A leg of our motion platform pitches about this pin. It lies in a fork 44 mm wide over its two ears, with 15 mm bores and a 22.15 mm slot. Between the ears, centred, sits an eye with two dry bushes of 15.02 mm bore. Each bush is 9 mm long and lies between 2 and 11 mm from the middle.

The pin carries up to 4,300 N across it in normal use and 6,780 N at the drive's limit, while the eye swings through as much as 81°. The bushes run without grease, so the surface they run on matters. A fitter should be able to take the joint apart by hand, without a press, and put the same pin back. The yearly need is 600.

Dry bushes last only on a hard, smooth surface, so the pin is 100Cr6, turned, hardened and ground. At 14.98 mm it slides in the fork's bores by hand and runs free in the bushes.

At 6,780 N each bush presses with 3,390 N, and the middle of each ear lies 10 mm further out. That bends the pin by 3,390 × 10 / 330 = 103 MPa, which hardened steel bears easily. The bushes see 4,300 / (15 × 18) = 16 MPa.

Two standard 15 mm shaft circlips hold it, one at each end, so it comes out either way. Their grooves start 44 mm apart, flush with the fork's faces. They lie outside the ears and so outside the bending. The pin is 50 mm long, which leaves 1.9 mm of metal beyond each groove. Both ends are chamfered to enter the bushes without cutting them.

The model, in build123d:

```python
"""Fork pin."""

from build123d import *

LEAD_IN = 0.5
PIN_BORE = 15
FORK_W = 44
PIN_D = PIN_BORE - 0.02
PIN_L = 50
PIN_GROOVE_D = 14.3
CLIP_SLOT = 1.1
UP = (Align.CENTER, Align.CENTER, Align.MIN)
CUT = Mode.SUBTRACT


def boss(d, z0, z1, mode=Mode.ADD):
    with Locations((0, 0, z0)):
        Cylinder(d / 2, z1 - z0, align=UP, mode=mode)


def section(*points):
    """Half a section through the z axis, from diameters and heights."""
    with BuildSketch(Plane.XZ) as half:
        Polygon(*[(d / 2, z) for d, z in points], align=None)
    return half.sketch


def ring(inner, outer, z0, z1, mode=Mode.ADD):
    revolve(section((inner, z0), (outer, z0), (outer, z1), (inner, z1)), Axis.Z, mode=mode)


with BuildPart() as pin:
    boss(PIN_D, -PIN_L / 2, PIN_L / 2)
    chamfer(pin.edges().filter_by(GeomType.CIRCLE), LEAD_IN)
    for z in (-FORK_W / 2 - CLIP_SLOT, FORK_W / 2):
        ring(PIN_GROOVE_D, 2 * PIN_D, z, z + CLIP_SLOT, CUT)

result = pin.part
```
